Design the lead-in for the end of a carbon tube, 10 mm outside and 8 mm bore, that serves as a locating pin on a removable aircraft wing. As the crew slides the wing on by hand, the pin has to find a 10.2 mm hole in a plywood rib although it may start up to 2.5 mm off centre, and it must not chew the hole's edge over hundreds of assemblies. Each aircraft has four such pins, so 120 are needed a year.

The 2.5 mm of misalignment sets the tip. With a 5 mm tip in a 10.2 mm hole, the pin can start (10.2 − 5) / 2 = 2.6 mm off and still enter. From there a cone widens to the tube's 10 mm over 5 mm of length, a slope of about 27° to the axis, which turns a hand's push into sideways movement without jamming. The tip's edge is rounded by 1 mm so that it glides over the wood.

Behind the cone a spigot 7.7 mm in diameter and 6 mm long goes into the tube. It leaves 0.15 mm all round for adhesive, and a 0.5 mm chamfer starts it.

Nylon is softer than a cut carbon edge and slides on plywood. Turning would also do, but at 120 a year these small pieces fill gaps in a sintering batch and need no set-up of their own.

The model, in CadQuery:

```python
"""Pin nose. Leads a root pin into its hole from 2.5 off centre."""

import cadquery as cq

GLUE = 0.15
PIN_D = 10
PIN_BORE = 8
PIN_NOSE = dict(length=5, tip=5, spigot=6)

nose = (
    cq.Workplane("XZ")
    .polyline([
        (0, 0),
        (PIN_D / 2, 0),
        (PIN_NOSE["tip"] / 2, PIN_NOSE["length"]),
        (0, PIN_NOSE["length"]),
    ])
    .close()
    .revolve(360, (0, 0, 0), (0, 1, 0))
    .faces(">Z").edges().fillet(1)
)
spigot = (
    cq.Workplane("XY")
    .circle(PIN_BORE / 2 - GLUE)
    .extrude(-PIN_NOSE["spigot"])
    .faces("<Z").edges().chamfer(0.5)
)

result = nose.union(spigot)
```
